- Job: keeps a belt-driving wheel in place along its shaft, between the wheel's plastic hub web and a ball bearing.
- Datum: the wheel's middle plane. The web ends at 25.0 mm and the bearing's inner ring begins at 53.5 mm.
- The shaft is Ø25.01 from 24.5 mm outward.
- The web has a Ø28 bore and an 8 mm keyway that reaches 17.3 mm from the axis. 
- Bearing: 25 × 37 × 7. Its inner ring is 28.8 mm outside. The outer ring and its housing stand still and also begin at 53.5 mm.
- The web is acetal and grows with heat, so it must not be clamped; a few tenths of end play are wanted.
- Side load when the robot turns: 250 N. Speed: 107 rpm. Splash water.
- 300 a year.

The space is 53.5 − 25.0 = 28.5 mm long. I make the spacer 28.1, which leaves 0.4 mm of play. Two 17.5 mm acetal webs grow by about 0.15 mm over 40 K, so they stay free.

The two ends have different jobs. At the web the ring is Ø36. Its flat face reaches 17.5 mm from the axis after the chamfer, just past the middle of the keyway's floor. It presses on the acetal with about 250 / 280 = 0.9 MPa.

At the bearing the last 2 mm are turned down to Ø28.5. That end touches only the inner ring, and the large diameter stays 2 mm away from the standing housing.

The Ø25.1 bore slides over the journal. 6061 bar is ample for these pressures, and the piece is turned and parted off in one chucking.

The model, in build123d:

```python
"""Drive spacer. z = 0 is its end at the web, and z runs outward to the bearing. Against the bearing, z = 0 lies 25.4 from the wheel's middle plane."""

import math
from build123d import *

PITCH = {3: 0.5, 4: 0.7, 5: 0.8, 6: 1, 8: 1.25, 10: 1.5, 12: 1.75}  # metric coarse threads
LEAD_IN = 0.5
BEARINGS = {"6805": (25, 28.8, 37, 7), "3805": (25, 28.8, 37, 10), "6004": (20, 27, 42, 12), "6001": (12, 17.1, 28, 8)}  # bore, inner ring, outside, width
CIRCLIP_D = 23.9
CIRCLIP_GROOVE = 1.3
CIRCLIP_PLAY = 0.1
CIRCLIP_ROOM = 34
WHEEL_R, WHEEL_W, LUG_GROOVE, RIM_BORE, WHEEL_SEAT = 57, 100, 15, 104, 20
WHEEL_HUB_D = 48
WHEEL_FLANGE = (68, 3)
PLATE_T = 8
PLATE_IN = 53.5
PLATE_OUT = PLATE_IN + PLATE_T
ROD_D = 40
ROD_WALL = 2
ROD_END = 8
ROLLER_R = 21
HOUSING_D = 44
FLANGE_L = 14
SLEEVE_D = 14
SEAT_D = 28
DRUM_WEB = 17.5
MOTOR_FLANGE = (80, 6)
MOTOR_SHAFT = 14
TRACK_PILOT = 40
ARM_T = 15
LID_T = 2
POCKET_DEEP = 12
BOSS_D = 28
BOSS_L = 14
ADAPTER_T = 10
BRACKET_T = 8
PIVOT_GAP = 4
PIVOT_FLOAT = 2  # a module is located at its driven arm alone; the idle arm's pin floats by this much either way, for the 1.5 by which frame and module may differ
TUBE_SPIGOT = 4
PIN_D = 16
PIN_OUT = 46
PIVOT_COLLAR_L = 45
CUP_D = 82
CUP_FLANGE = 6
CUP_T = 9
CUP_BOSS = 46
DRIVE_WIDER = BEARINGS["3805"][3] - BEARINGS["6805"][3]
JOURNAL_D = 25.01  # m5: the inner rings turn under a standing load, so they are pressed on, with retaining compound to keep water out of the fit
PULLEY_W = 10
PULLEY_D = 49.8
RIM_D, RIM_T, BELT_WAY = 53, 1, 9.5  # the two pulleys have their rims on opposite sides, and guide the belt between them
BRUSH_RIM_T = 0.8  # with this rim, and teeth no longer than the belt's way, the brush pulley clears lid and floor in an arm of thin or thick plate (EN 485-3)
PULLEY_L, BRUSH_PULLEY_L = RIM_T + PULLEY_W, BRUSH_RIM_T + BELT_WAY
PULLEY_Z = POCKET_DEEP - RIM_T - BRUSH_PULLEY_L
BRUSH_L = 1450
CORE_D = 62
CORE_BORE = 44
CORE_GAP = 15
HUB_FLANGE, HUB_SPIGOT, HUB_PLAY, NECK_D = 4, 20, 0.5, 28.5  # HUB_PLAY lies at each face of a flange: the cores float by 2, so nothing clamps the bearings
NECK_L = CORE_GAP - HUB_FLANGE - 2 * HUB_PLAY
END_HUB_IN, V_RING_L, V_RING_SEAT = 45, 6, (27, 5)  # the V-ring sits in a groove of the brush pulley's neck, which its bearing holds both ways
SHAFT_L = 1370
SWIVEL_SQUARE = 46
SWIVEL_BLOCK = 15
SWIVEL_D = 43
SWIVEL_L = 59
BEARING_SPAN = 40
CAP_D = 38
CAP_SPIGOT = 12
CAP_L = 29
STEM_D, STEM_SEALS, SEAL_GROOVE, SPINDLE_Z = 16, (1.5, 6), (12.7, 2.65), -3
SPINDLE_FLATS = 11
BOOM_D = 28
BOOM_WALL = 3
SEAL_NECK = 3.15
SEAL_NECK_D = 21.7
SEAL_LEAD, SEAL_LEAD_ANGLE = 1.5, 20  # the cone that leads an O-ring into its bore, ISO 3601-2
SEAL_LAND, SEAL_LAND_D = 2, 24.8  # a land behind the ring keeps it past that cone
SEAL_SEAT = SEAL_NECK + SEAL_LAND
BOOM_END, BOOM_SPIGOT, BOOM_END_BORE = 50, 10, 16  # the tube is too long for the lathe, so the nipple's seat is a turned end, welded on and dressed flush
BOOM_THREAD, SPINDLE_THREAD_L, NIPPLE_THREAD_L = (24, 1.5), 14, 12
LOWER_SEAT, UPPER_SEAT = CAP_SPIGOT - SPINDLE_Z, SWIVEL_L - SPINDLE_Z  # where the spindle's bearings begin and end
SPINDLE_HEAD = UPPER_SEAT + 1 + SPINDLE_FLATS
NIPPLE_COLLAR, NIPPLE_SEAL, NIPPLE_GROOVE = 35, 51.5, (11.4, 3.15)
NIPPLE_IN, SPINDLE_L = NIPPLE_THREAD_L + SEAL_SEAT, SPINDLE_HEAD + SEAL_SEAT + SPINDLE_THREAD_L
SEAT_6805, SEAT_6004, SEAT_6001 = (round(BEARINGS[size][2] - 0.02, 2) for size in ("6805", "6004", "6001"))
SLIDING_SEAT, DRIVE_END_PLAY = BEARINGS["6805"][2], 0.5


def journal(z, size):
    """The steps of a brush bearing's seat that begins at z, with its circlip's groove."""
    width = BEARINGS[size][3]
    groove = z + width + CIRCLIP_PLAY
    return [(NECK_D, z), (JOURNAL_D, groove), (CIRCLIP_D, groove + CIRCLIP_GROOVE), (JOURNAL_D, z + width + NECK_L - BEARINGS["6805"][3])]


def cup_steps(wider):
    return [(CUP_D, CUP_FLANGE), (CUP_BOSS, CUP_T + wider)], [(SEAT_6805, BEARINGS["6805"][3] + wider), (CIRCLIP_ROOM, CUP_T + wider)]


def pin_steps(play):
    return [(24, 4), (PIN_D + 0.04, 4 + ADAPTER_T), (PIN_D - 0.15, 4 + ADAPTER_T + PIVOT_GAP + BRACKET_T + play + PIN_OUT)], []


def bush_steps(play):
    flange = PIVOT_GAP - play
    return [(28, flange), (20.06, flange + BRACKET_T)], [(PIN_D, flange + BRACKET_T)]


DRIVE_NECK, V_RING_HEEL = NECK_L + LID_T + PULLEY_Z, NECK_L - V_RING_L
TURNED = {
    "Plate spacer": ([(20, 2 * PLATE_IN)], []),
    "Rod sleeve": ([(SLEEVE_D - 0.02, 6), (24, 6 + 2 * PLATE_IN), (SLEEVE_D - 0.02, 12 + 2 * PLATE_IN)], [(10.5, 12 + 2 * PLATE_IN)]),
    "Track wheel": ([(2 * WHEEL_R, (WHEEL_W - LUG_GROOVE) / 2), (100, (WHEEL_W + LUG_GROOVE) / 2), (2 * WHEEL_R, WHEEL_W)],
                    [(RIM_BORE, WHEEL_W / 2 - WHEEL_SEAT + WHEEL_FLANGE[1]), (WHEEL_HUB_D, WHEEL_W / 2 + WHEEL_SEAT), (RIM_BORE, WHEEL_W)]),
    "Wheel hub": ([WHEEL_FLANGE, (WHEEL_HUB_D - 0.05, 2 * WHEEL_SEAT)], [(SEAT_6004, 12), (36, 2 * WHEEL_SEAT - 12), (SEAT_6004, 2 * WHEEL_SEAT)]),
    "Wheel sleeve": ([(26, 2 * WHEEL_SEAT - 24)], [(20.1, 2 * WHEEL_SEAT - 24)]),
    "Centre axle": ([(26, PLATE_IN - WHEEL_SEAT), (19.99, 2 * PLATE_IN)], []),
    "Idler axle": ([(10, 23.5), (26, 77 - WHEEL_SEAT), (19.99, 130.5), (10, 154)], []),
    "Wheel spacer": ([(26, PLATE_IN - WHEEL_SEAT)], [(20.1, PLATE_IN - WHEEL_SEAT)]),
    "Support roller": ([(2 * ROLLER_R, (WHEEL_W - LUG_GROOVE) / 2), (30, (WHEEL_W + LUG_GROOVE) / 2), (2 * ROLLER_R, WHEEL_W)],
                       [(SEAT_6001, 8), (25, 92), (SEAT_6001, WHEEL_W)]),
    "Roller axle": ([(9.9, PLATE_T), (16, 11.5), (11.99, 115), (9.9, 2 * PLATE_OUT)], []),
    "Roller sleeve": ([(16, WHEEL_W - 16)], [(12.2, WHEEL_W - 16)]),
    "Roller spacer": ([(16, 3.5)], [(12.1, 3.5)]),
    "Drive shaft": ([(JOURNAL_D, 17.5), (28.5, 40), (36, 46), (SEAT_D - 0.04, 95.5), (JOURNAL_D, 131.5)], [(MOTOR_SHAFT, 23), (20, 32)]),
    "Drive drum": ([(2 * WHEEL_R, (WHEEL_W - LUG_GROOVE) / 2)], [(SEAT_D, DRUM_WEB), (RIM_BORE, (WHEEL_W - LUG_GROOVE) / 2)]),
    "Drive spacer": ([(36, 26.1), (28.5, 28.1)], [(25.1, 28.1)]),  # leaves 0.4 of end play
    "Motor flange": ([(HOUSING_D - 0.02, PLATE_T), (MOTOR_FLANGE[0], PLATE_T + FLANGE_L)], [(SLIDING_SEAT, 7), (32, 18.5), (TRACK_PILOT, PLATE_T + FLANGE_L)]),
    "Bearing cap": ([(HOUSING_D - 0.02, PLATE_T), (66, PLATE_T + 5)], [(SLIDING_SEAT, 7 + DRIVE_END_PLAY), (32, 9)]),
    "Rod end": ([(ROD_D, ROD_END), (ROD_D - 2 * ROD_WALL - 0.3, 28)], []),
    "Arm spacer": ([(BOSS_D, BOSS_L)], [(10.5, BOSS_L)]),
    "Tube end": ([(15.8, TUBE_SPIGOT), (BOSS_D, TUBE_SPIGOT + BOSS_L)], [(12, TUBE_SPIGOT + BOSS_L)]),
    "Pivot pin": pin_steps(0),
    "Float pin": pin_steps(PIVOT_FLOAT),
    "Pivot bush": bush_steps(0),
    "Float bush": bush_steps(PIVOT_FLOAT),
    "Pivot collar": ([(26, PIVOT_COLLAR_L)], [(PIN_D, PIVOT_COLLAR_L)]),
    "Bearing cup": cup_steps(0),
    "Drive cup": cup_steps(DRIVE_WIDER),
    "Core hub": ([(CORE_D, HUB_FLANGE), (CORE_BORE - 0.2, HUB_FLANGE + HUB_SPIGOT)], []),
    "Idle sleeve": (journal(NECK_L + LID_T + ARM_T, "6805"), []),
    "End hub": ([(CORE_BORE - 0.2, END_HUB_IN), (CORE_D, END_HUB_IN + HUB_FLANGE)],
                [(20, END_HUB_IN - (BRUSH_L - SHAFT_L) / 2), (9, 13), (36, END_HUB_IN + HUB_FLANGE)]),  # its nut draws it onto the shaft's end
    "Motor pulley": ([(RIM_D, RIM_T), (PULLEY_D, PULLEY_L)], [(MOTOR_SHAFT, PULLEY_L)]),
    "Brush pulley": ([(NECK_D, V_RING_HEEL), (V_RING_SEAT[0], V_RING_HEEL + V_RING_SEAT[1]), (NECK_D, DRIVE_NECK), (RIM_D, DRIVE_NECK + BRUSH_RIM_T), (PULLEY_D, DRIVE_NECK + BRUSH_PULLEY_L),
                      *journal(NECK_L + LID_T + ARM_T, "3805")], []),
    "Swivel housing": ([(SWIVEL_D, SWIVEL_L - SWIVEL_BLOCK), (1.5 * SWIVEL_SQUARE, SWIVEL_L)],
                       [(CAP_D, CAP_SPIGOT), (SEAT_6805, CAP_SPIGOT + 7), (33, CAP_SPIGOT + BEARING_SPAN), (SEAT_6805, SWIVEL_L)]),
    "Swivel cap": ([(CAP_D - 0.05, CAP_SPIGOT), (48, CAP_L)], [(CIRCLIP_ROOM, 4), (STEM_D, CAP_L - 3)]),
    "Swivel spindle": ([step for z in STEM_SEALS for step in ((STEM_D - 0.1, z), (SEAL_GROOVE[0], z + SEAL_GROOVE[1]))]
                       + [(STEM_D - 0.1, LOWER_SEAT - 3.5), (24.99, LOWER_SEAT - CIRCLIP_PLAY - CIRCLIP_GROOVE), (CIRCLIP_D, LOWER_SEAT - CIRCLIP_PLAY), (24.99, UPPER_SEAT - 7),
                          (25.01, UPPER_SEAT), (NECK_D, UPPER_SEAT + 1), (35, SPINDLE_HEAD), (SEAL_LAND_D, SPINDLE_HEAD + SEAL_LAND), (SEAL_NECK_D, SPINDLE_HEAD + SEAL_SEAT), (BOOM_THREAD[0], SPINDLE_L)],
                       [(9, SPINDLE_L)]),
    "Boom end": ([(BOOM_D - 2 * BOOM_WALL - 0.3, BOOM_SPIGOT), (BOOM_D, BOOM_SPIGOT + BOOM_END)], [(BOOM_END_BORE, BOOM_SPIGOT + BOOM_END)]),
    "Hose nipple": ([(BOOM_THREAD[0], NIPPLE_THREAD_L), (SEAL_NECK_D, NIPPLE_THREAD_L + SEAL_NECK), (SEAL_LAND_D, NIPPLE_IN), (32, NIPPLE_COLLAR), (17, 42), (13.5, 45.15), (17, 47.5), (15.8, NIPPLE_SEAL),
                     (NIPPLE_GROOVE[0], NIPPLE_SEAL + NIPPLE_GROOVE[1]), (15.8, 57)], [(8, 57)]),  # the plug of a 1/2 inch garden quick coupling, Gardena pattern: nose 15.8, O-ring 10.5 x 2.7
}
ON_FACE = (Align.CENTER, Align.CENTER, Align.MIN)


def seal_mouth(d):
    return d + 2 * SEAL_LEAD * math.tan(math.radians(SEAL_LEAD_ANGLE))


def drill(bores):
    """Cuts holes into the part that is being built. A blind thread has three pitches of core hole and the drill's point under it."""
    for b in bores:
        with Locations(Plane(b.at, z_dir=b.way)):
            Cylinder(b.d / 2, b.depth, align=ON_FACE, mode=Mode.SUBTRACT)
            if b.kind == "sink":
                Cone(b.size / 2, 0, b.size / 2, align=ON_FACE, mode=Mode.SUBTRACT)
            if b.kind == "flat":
                Cylinder(b.size[0] / 2, b.size[1], align=ON_FACE, mode=Mode.SUBTRACT)
            if b.kind == "seal":
                Cone(seal_mouth(b.d) / 2, b.d / 2, SEAL_LEAD, align=ON_FACE, mode=Mode.SUBTRACT)
            if b.kind in ("step", "seal"):
                with Locations((0, 0, b.depth)):
                    Cone(b.d / 2, 0, 0.3 * b.d, align=ON_FACE, mode=Mode.SUBTRACT)
            if b.kind == "blind":
                pitch = b.pitch or PITCH[b.d]
                Cylinder((b.d - pitch) / 2, b.depth + 3 * pitch, align=ON_FACE, mode=Mode.SUBTRACT)
                with Locations((0, 0, b.depth + 3 * pitch)):
                    Cone((b.d - pitch) / 2, 0, 0.3 * (b.d - pitch), align=ON_FACE, mode=Mode.SUBTRACT)


def contour(steps, sign):
    """The (r, z) corners of a row of steps, with a lead-in at both ends and on each high shoulder that faces an end. sign: 1 outside, -1 inside."""
    points, start = [], 0
    sizes = [sign * d / 2 for d, _ in steps]
    for k, (d, end) in enumerate(steps):
        r, lead = d / 2, min(LEAD_IN, (end - start) / 4)
        first = k == 0 or sizes[k] - sizes[k - 1] >= 1.9 and sizes[k] > max(sizes[:k])
        last = k == len(steps) - 1 or sizes[k] - sizes[k + 1] >= 1.9 and sizes[k] > max(sizes[k + 1:])
        points += [(r - sign * lead, start), (r, start + lead)] if first else [(r, start)]
        points += [(r, end - lead), (r - sign * lead, end)] if last else [(r, end)]
        start = end
    return points


def bore_contour(name):
    """A turned piece's inside, with the floor of a blind bore."""
    outside, inside = TURNED[name]
    if not inside:
        return [(0, 0), (0, outside[-1][1])]
    points = contour(inside, -1)
    if inside[-1][1] < outside[-1][1]:
        return points[:-2] + [(inside[-1][0] / 2, inside[-1][1]), (0, inside[-1][1]), (0, outside[-1][1])]
    return points


def half_section(points):
    with BuildSketch(Plane.XZ) as sketch:
        Polygon(*points, align=None)
    return sketch.sketch


def turned(name):
    return half_section(contour(TURNED[name][0], 1) + bore_contour(name)[::-1])


name = "Drive spacer"
bores = ()

with BuildPart() as part:
    revolve(turned(name), Axis.Z)
    drill(bores)

result = part.part
```
